Two of these, 400,000 a year, end the chain of AA cells in a toy and carry up to 2 A to a soldered lead. Measured from the cell's axis, the plate stands against the bay's end wall between two posts 11.6 to 11.9 apart, in grooves at least 0.44 deep whose lips leave 9.1 clear and stand up to 1.3 before its face; the bay's roof is 7.5 above the axis and 1.5 thick, and the door lies 7.5 below, with a tab under the plus contact that reaches up to 6.1 below the axis. A window for the lead, 6 wide at its foot, opens the wall behind the plate and runs on up through the roof, where it is up to 7.7 wide, open outward, and reaches 0.55 before the plate's face. One contact must reach a plus pole that may stand only 1.0 proud of the cell's shoulder, the other carries a soldered coil spring of 3.7 inside diameter, and neither may drop out when the door is open.

Brass solders well and folds without cracking, and nickel plating keeps the contact face clean. At 400,000 a year a progressive stamping from 0.4 mm strip is the cheap way.

The plate is 11.2 mm wide, which leaves at least 0.2 mm a side between the posts. A flat plate would fail at the plus end: the cell's shoulder would meet the groove's lips before a 1.0 mm pole touched. A dimple 0.7 mm high and 2.2 mm across its top closes that gap. Its 3.6 mm foot also centres the spring on the other contact, so both ends use one piece.

A 3 mm tab passes up through the window's opening in the roof and is folded toward the cell, with 2.2 mm beyond the bend, of which 2.0 mm lie on the roof. That holds the plate without a screw. Folded outward, over the open side, the tab would hold nothing. The upper corners are cut by 0.8 mm, to lead it into the grooves.

The model, in CadQuery:

```python
"""End contact, as fitted, with its tab folded; it is stamped with the tab straight.

It lies on its back at z = 0: +x is up, from the cell's axis, and +z points to the cell.
"""

import math
import cadquery as cq

cell_pitch = 14.8
cell_z = 12
bay_top = 19.5
deck_z = bay_top + 1.5
contact_thickness, contact_width, contact_top, contact_foot = 0.4, 11.2, bay_top - 0.1 - cell_z, -5.2  # top and foot from the cells' axes
dimple_d, dimple_height = 2.2, 0.7  # a plus pole of 1.0, the least of IEC 60086, meets it with the cell's shoulder 0.4 clear of the grooves' lips
tab_width, tab_fold, tab_radius = 3, 2.2, 0.35  # tabs pass through the deck and are folded down on it


def tan(angle):
    return math.tan(math.radians(angle))


def pin(at, way, d, length, widen):
    """A round pin, d across at its start, that widens by an angle."""
    return cq.Solid.makeCone(d / 2, d / 2 + length * tan(widen), length, cq.Vector(*at), cq.Vector(*way))


def contact_poles(cells):
    return [(k - (cells - 1) / 2) * cell_pitch for k in range(cells)]


def tab_bend():
    """Where a tab's fold begins, and the length of the tab beyond that while it is straight."""
    return deck_z + 0.05 - tab_radius - cell_z, math.pi / 2 * (tab_radius + contact_thickness / 2) + tab_fold


def contact_outline(cells, tip):
    """A plate with a tab over each pole; +x goes in first."""
    edge, half = (contact_width + (cells - 1) * cell_pitch) / 2, tab_width / 2
    tabs = [corner for y in contact_poles(cells) for corner in ((contact_top, y - half), (tip, y - half), (tip, y + half), (contact_top, y + half))]
    return [(contact_foot, edge), (contact_foot, -edge), (contact_top - 0.8, -edge), (contact_top, 0.8 - edge), *tabs, (contact_top, edge - 0.8), (contact_top - 0.8, edge)]


cells = 1
folded = True

t, (bend, straight) = contact_thickness, tab_bend()
contact = cq.Workplane("XY").polyline(contact_outline(cells, bend if folded else bend + straight)).close().extrude(t)
for y in contact_poles(cells):
    contact = contact.union(pin((0, y, t + dimple_height), (0, 0, -1), dimple_d, dimple_height, 45))
    contact = contact.cut(pin((0, y, dimple_height), (0, 0, -1), dimple_d, dimple_height, 45))
    if folded:
        outer, mid = tab_radius + t, math.sqrt(0.5)
        fold = (
            cq.Workplane("XZ", origin=(0, y, 0))
            .moveTo(bend, 0)
            .threePointArc((bend + outer * mid, outer - outer * mid), (bend + outer, outer))
            .lineTo(bend + outer, outer + tab_fold)
            .lineTo(bend + tab_radius, outer + tab_fold)
            .lineTo(bend + tab_radius, outer)
            .threePointArc((bend + tab_radius * mid, outer - tab_radius * mid), (bend, t))
            .close()
            .extrude(tab_width / 2, both=True)
        )
        contact = contact.union(fold)

result = contact
```
